A box with gas valves and a 110 V power supply hangs on the side wall of a dry cabinet. Its outer side is open and needs a cover that a technician can take off.

Positions are from the box's lower front corner at the wall:
- The box is 260 mm high and 330 mm long, and its rim stands 78.5 mm out from the wall.
- Its top and bottom walls each have two M4 nuts, 71 mm out from the wall, 40 and 290 mm back.
- An earth wire inside reaches the cover 200 mm back and 160 mm up. It must be fixed there on an M4 stud.
- Up to 12 W of heat, and any nitrogen that leaks from a fitting, must get out. Fingers must stay out.
- The cabinet stands in a bay with 125 mm free beside this wall.
- The only loads are from handling.
- 300 covers a year.

The cover is a shallow U of 1 mm DC01, laser cut, bent twice and powder coated. Its 17 mm flanges lap over the box's top and bottom, where the nuts are. With the screws there, no head stands out from the side, and the closed box measures 80 mm from the wall.

Inside the flanges it measures 260.4 mm, so it slides over the 260 mm box with 0.2 mm on each side. The four 4.5 mm screw holes give the M4 screws a little play to match.

Two rows of nine upright slots let heat and gas out. One row is low and one high, so warm air leaves at the top and draws room air in below. Each slot is 30 mm long but only 3 mm wide, too narrow for a finger.

A loose cover over mains parts can't rely on its painted screws for earthing. It has a 4 mm hole for a pressed-in earth stud, 200 mm back and 160 mm up, between the two rows of slots. The coat is masked there.

The part in build123d (millimetres):

```python
"""Box cover."""

from build123d import *

T = 1
BEND_R = 0.8
CLEAR_M4 = 4.5
STUD_M4 = 4
BOX_W = 79
BOX_D = 330
BOX_H = 260
COVER_SCREWS, COVER_SCREW_X = (-40, 40 - BOX_D), -71
COVER_EARTH = (-200, 160)


def section(*points, t=T, bend=BEND_R):
    """Folded sheet seen end-on. The points follow one face, and the metal lies to their left."""
    points = [Vector(p) for p in points]
    left = [Vector(0, 0, 1).cross(b - a).normalized() for a, b in zip(points, points[1:])]
    middle = [p + (a + b) / (1 + a.dot(b)) * t / 2 for p, a, b in zip(points, left[:1] + left, left + left[-1:])]
    with BuildSketch() as profile:
        with BuildLine():
            FilletPolyline(*middle, radius=(bend + 0.5) * t)
        trace(line_width=t)
    return profile.sketch


def channel(w, h, lip=0, t=T):
    """A U, or with lips a C, standing on its back."""
    points = [(-w / 2, h), (-w / 2, 0), (w / 2, 0), (w / 2, h)]
    return section((lip - w / 2, h), *points, (w / 2 - lip, h), t=t) if lip else section(*points, t=t)


with BuildPart() as cover:
    with BuildSketch(Plane.XZ), Locations((-BOX_W - T, BOX_H / 2)):
        add(channel(BOX_H + 2 * T + 0.4, 17), rotation=-90)
    extrude(amount=BOX_D)
    with Locations(*[(COVER_SCREW_X, y) for y in COVER_SCREWS]):
        Hole(CLEAR_M4 / 2)
    with BuildSketch(Plane.YZ.offset(-BOX_W)):
        with Locations((-BOX_D / 2, 45), (-BOX_D / 2, BOX_H - 45)), GridLocations(10, 0, 9, 1):
            SlotOverall(30, 3, rotation=90)  # vents for heat and stray gas
        with Locations(COVER_EARTH):
            Circle(STUD_M4 / 2)
    extrude(amount=-T, mode=Mode.SUBTRACT)

result = cover.part
```
